- Job: one of four posts that hold the two steel plates of a mobile robot's base apart and parallel.
- The lower plate's top and the upper plate's underside are 143 mm apart. Both plates are 8 mm thick.
- One M6 x 20 screw comes through each plate on the post's axis and reaches about 12 mm into the post.
- Load: the laden robot weighs 136 kg. Assume that two posts carry all of it, 670 N each, in push or pull.
- Room: the nearest neighbour stands 18 mm from the axis.
- Dry, indoors, hidden behind a skirt.
- 400 a year.

The post has to be the right length, square at its ends and threaded at both. Bright steel bar of 20 mm already has its finished outside, so it is only cut, faced to 143 mm and tapped, then zinc-plated.

Strength doesn't decide the diameter. Round an M6 thread the section is 0.785 x (20² - 6²) = 286 mm², and 670 N gives 2.3 MPa. The 20 mm serves the end faces: they bear about 6 mm wide all round the screw, which keeps the plates square to the post, and they stay 8 mm clear of the nearest neighbour.

Each end has M6 thread 15 mm deep, so the 12 mm of screw never reaches the bottom. The edges are broken by 0.5 mm so that no burr lifts the plate.

CAD program (FreeCAD, mm):

```python
"""Base post. A round piece with a tapped hole in each end; z = 0 is its lower end."""

import FreeCAD as App
import Part
from FreeCAD import Vector

UP, DOWN = Vector(0, 0, 1), Vector(0, 0, -1)

METRIC = {6: 1}  # pitch


def tapped(m, at, along, depth):
    """The cutter of a blind tapped hole; it ends in the drill's point."""
    pitch = METRIC[m]
    d = m - pitch
    drill_depth = depth + 2 * pitch
    thread = Part.makeCylinder(m / 2, depth + 0.5, at - along * 0.5, along)
    drill = Part.makeCylinder(d / 2, drill_depth, at, along)
    point = Part.makeCone(d / 2, 0, 0.3 * d, at + along * drill_depth, along)
    return thread.multiFuse([drill, point]).removeSplitter()


FLOOR_Z, TOP_PLATE_Z, FRAME_T = 18, 169, 8
FLOOR_TOP = FLOOR_Z + FRAME_T

# tapped at both ends
d, length, top, foot = 20, TOP_PLATE_Z - FLOOR_TOP, 6, 6

piece = Part.makeCylinder(d / 2, length)
piece = piece.makeChamfer(0.5, [e for e in piece.Edges if isinstance(e.Curve, Part.Circle)])

for m, z, way in ((top, length, DOWN), (foot, 0, UP)):
    piece = piece.cut(tapped(m, Vector(0, 0, z), way, 2.5 * m))

result = piece.removeSplitter()
Part.show(result)
```
